Surge arresters at the back of a substation keep their varistors dry inside a porcelain tube. A gasket seals the tube at each end against a metal fitting.
- The tube is Ø66 outside and Ø43.5 inside, with flat ends.
- The fitting has a round recess of Ø56. When the porcelain sits on the ledge round it, 2.0 mm of height is left for the gasket.
- A spring or a spacer tube, up to Ø42.4, passes through the middle and must stay free.
- At the lower end the gasket also presses on a soft metal foil of 0.3 mm, which closes a vent.
- It can't be reached again after assembly, so it has to seal for the arrester's life.
- Surroundings: outdoor air, ozone and damp, −45 to +40 °C; no oil.
- Two to an arrester and three arresters to a substation, 1,800 a year.

The porcelain stops on the fitting's ledge, so the gasket's thickness alone sets how hard it is squeezed. At 2.5 mm in a 2.0 mm space it is pressed by a fifth, the same in every arrester however hard the fitter pushes.

EPDM suits the place: it stands ozone and weather, stays elastic in hard frost, and meets no oil here.

The ring is Ø55 outside, so it drops into the 56 recess, and Ø46 inside. Rubber keeps its volume, so the squeezed ring grows sideways. Its area rises from 714 to 714 × 2.5 / 2 = 892 mm². Even if it fills the recess to the wall, its bore only shrinks to √(56² − 892 × 4 / π) = 44.7 mm. That clears both the porcelain's bore and the 42.4 spacer.

A flat ring is die-cut from sheet with a simple steel rule, which costs little at 1,800 a year. The same ring serves both ends.

The model, in CadQuery:

```python
"""Arrester gasket."""

import cadquery as cq

SEAL_T = 2.5
ARRESTER_BORE = 43.5
ARRESTER_RECESS = 56

result = (
    cq.Workplane("XY")
    .circle((ARRESTER_RECESS - 1) / 2)
    .circle((ARRESTER_BORE + 2.5) / 2)
    .extrude(SEAL_T / 2, both=True)
)
```
